A joint's output angle comes to the rear of its drive on a thin cable tube. Design the piece that carries the magnetic ring on that tube.

Measure rearward from the brake's rear face. The tube is 14.98 mm across and ends at 12 mm. The ring is 38 × 46 × 1.5 mm. Its front must stand 0.6 mm behind a fixed sensor that ends at 3.9 mm, and the drive's length errors must not change that gap.

Inside the ring spins the motor's own encoder hub, 35 mm across, which ends at 7.5 mm. Behind, a fixed rubber grommet has a lip from 11.5 to 13 mm with an 18.6 mm bore, and closes at 13 mm. Touch neither.

The tube turns at up to 225°/s and the piece carries only its ring. Seven per arm, 1400 a year.

The ring has to reach forward round a spinning hub while the tube that carries it lies behind, so the section is a shallow dish, turned from 6061-T6.

A web 1.5 mm thick starts at 8.2 mm, 0.7 mm behind the hub. Its rim comes forward to 6 mm, where the ring lies on a flat seat. A collar 37.94 mm across and 1 mm high centres the ring. Inside, the rim is 36 mm, which leaves 0.5 mm round the hub.

The web alone would be a short grip on the tube. A nose 18 mm across lengthens the 15 mm bore to 3.8 mm. It enters the grommet's lip with 0.3 mm to spare all round and stops 1 mm before the rubber behind.

There is no shoulder in the bore. The carrier slides on until the ring meets a 0.6 mm feeler gauge at the sensor, and is bonded there, so no length in the drive counts.

The model, in build123d:

```python
"""Ring carrier. z = 0 is the brake's rear face, and -Z points rearward."""

from functools import cache
from build123d import *

TUBE = 15
TUBE_END = 12
OUTPUT_RING = (38, 46)
RING_BACK = 6


def corners(profile):
    """The (radius, z) corners of a profile of (diameter, z) or (diameter, z, chamfer)."""
    points = [Vector(p[0] / 2, p[1]) for p in profile]
    out = []
    for k, (p, given) in enumerate(zip(points, profile)):
        neighbours = (points[k - 1], points[(k + 1) % len(points)])
        out += [p + (n - p).normalized() * given[2] for n in neighbours] if len(given) > 2 else [p]
    return [(round(p.X, 4), round(p.Y, 4)) for p in out]


def half_section(*profile):
    """The sketch of a piece that is revolved about Z."""
    with BuildSketch(Plane.XZ) as sketch:
        Polygon(*corners(profile), align=None)
    return sketch.sketch


CARRIER_PROFILE = [(TUBE, -8.2, 0.3), (OUTPUT_RING[0] - 2, -8.2), (OUTPUT_RING[0] - 2, -RING_BACK + 1),
                   (OUTPUT_RING[0] - 0.06, -RING_BACK + 1, 0.3), (OUTPUT_RING[0] - 0.06, -RING_BACK),
                   (OUTPUT_RING[1], -RING_BACK), (OUTPUT_RING[1], -9.7, 0.3), (TUBE + 3, -9.7), (TUBE + 3, -TUBE_END, 0.3), (TUBE, -TUBE_END, 0.2)]


@cache
def make_ring_carrier():
    with BuildPart() as carrier:
        revolve(half_section(*CARRIER_PROFILE), Axis.Z)
    return carrier.part


result = make_ring_carrier()
```
